Hang a spray nozzle from the end of a drone's boom. The boom is a 14 mm tube with a 1 mm wall, and its axis is the datum. A level 3 mm cross hole in it marks the place and sets the nozzle square below. The nozzle's round stem, solid acetal, is 12 mm in diameter and can enter from 14 mm below the axis; at 30 mm below, the nozzle widens to 28 mm, so the holder must end above that. The crew tightens a 54 mm hand nut on the nozzle in the field, and the stem must not turn, because the fan of spray has to stay in line with the boom. The nozzle weighs under 50 g. Constant contact with crop chemicals. Annual need: 200, two on each drone.

Two round things at right angles have to be held, and I want one screw to do it. The body is a tee in 6061, black anodised against the chemicals: a 14.15 mm bore for the boom and, below it, a 12.2 mm socket for the stem. A single 1.5 mm saw cut runs from the boom's axis down through the socket. An M3 screw across it, 10.5 mm below the axis and so between the two bores, pinches the stem. It doesn't surely grip the boom: the two legs swing about the top of the ring, 8.5 mm above the axis, and when the socket's mouth has closed its 0.2 mm, the boom's bore has closed only 0.2 x 8.5 / 37.5 = 0.05 mm of its 0.15 mm.

The holder must not creep along the boom or round it, so a 3 mm spring pin goes through holder and tube, and holds there alone.

On the stem, the screw's grip alone is too weak for the hand nut. With 1500 N in the screw, the socket's mouth presses on the stem with 1500 x 19 / 37.5 = 760 N; at a friction of 0.15, for wet acetal, that holds 0.15 x 760 x 12 = 1400 N mm, or 1.4 N m, and a firm hand puts 2 to 3 N m on the nut. So a second spring pin, 3 x 16, goes through boss and stem, 22 mm below the axis and parallel to the screw. The holder gets its hole before it is anodised, so that no bare metal meets the chemicals; the stem is drilled through that hole once the fan is lined up and the screw is tight. At 3 N m it presses on the acetal with about 42 MPa, which acetal bears.

The block is 20 mm wide and 18 mm along the boom, about 3 mm of wall beside the tube. The socket is 15 mm deep in a 17 mm round boss and ends 29 mm below the axis, 1 mm clear of the nozzle's body.

The part in CadQuery (millimetres):

```python
"""Nozzle holder, drawn upside down: the boom's axis is y through the origin, and +z points down to the nozzle."""

import cadquery as cq

CLEAR = {3: 3.4, 4: 4.5, 5: 5.5}  # ISO 273 clearance holes
LEAD = 0.5  # lead-in chamfer of bores and spigots
SLIT = 1.5  # saw cut of a pinch clamp
SLIDE, SEAT_PLAY = 0.15, 0.2  # clearance of a pinch clamp on a tube that slides through it, and of a socket on a tube's end
PIN_D = 3
BAR_D = 12
TEE_WALL = 3
BOOM_D = 14
STEM_PIN_Z = 22  # spring pin through boss and stem, against the pull of the hand nut; the stem is drilled through its hole


class Tee:
    """Sizes of a tee clamp: one tube passes through along y, placed by a pin; the other ends in a socket along z, where one screw pinches it."""

    def __init__(self, through, socket, screw, depth, pinned=True, play=SEAT_PLAY):
        self.through, self.socket, self.screw, self.pinned = through + SLIDE, socket + play, screw, pinned
        self.width, self.length, self.boss = through + 2 * TEE_WALL, socket + 2 * TEE_WALL, socket + 2 * TEE_WALL - 1
        self.screw_z = through / 2 + screw + 0.5
        self.floor = through / 2 + 2 * screw + 1
        self.end = self.floor + depth


NOZZLE_TEE = Tee(BOOM_D, BAR_D, 3, 15)

tee = NOZZLE_TEE

body = (
    cq.Workplane("XZ")
    .circle(tee.through / 2)
    .moveTo(-tee.width / 2, 0)
    .lineTo(-tee.width / 2, tee.floor)
    .lineTo(tee.width / 2, tee.floor)
    .lineTo(tee.width / 2, 0)
    .threePointArc((0, -tee.width / 2), (-tee.width / 2, 0))
    .close()
    .extrude(tee.length / 2, both=True)
    .edges("%CIRCLE")
    .edges(cq.selectors.RadiusNthSelector(0))
    .chamfer(LEAD)
)

boss = (
    cq.Workplane("XY", origin=(0, 0, tee.floor))
    .circle(tee.boss / 2)
    .circle(tee.socket / 2)
    .extrude(tee.end - tee.floor)
    .faces(">Z")
    .edges(cq.selectors.RadiusNthSelector(0))
    .chamfer(LEAD)
)

screw_plane = cq.Workplane("YZ", origin=(0, 0, tee.screw_z))
clearance = screw_plane.circle(CLEAR[tee.screw] / 2).extrude(tee.width / 2)
thread = screw_plane.circle(tee.screw / 2).extrude(-tee.width / 2)

pin_heights = [0, STEM_PIN_Z] if tee.pinned else [STEM_PIN_Z]
pins = (
    cq.Workplane("YZ")
    .pushPoints([(0, z) for z in pin_heights])
    .circle(PIN_D / 2)
    .extrude(tee.width / 2, both=True)
)

slit = cq.Workplane("XY").box(SLIT, tee.length, tee.end, centered=(True, True, False))

clamp = body.union(boss).cut(clearance).cut(thread).cut(pins).cut(slit)

result = clamp
```
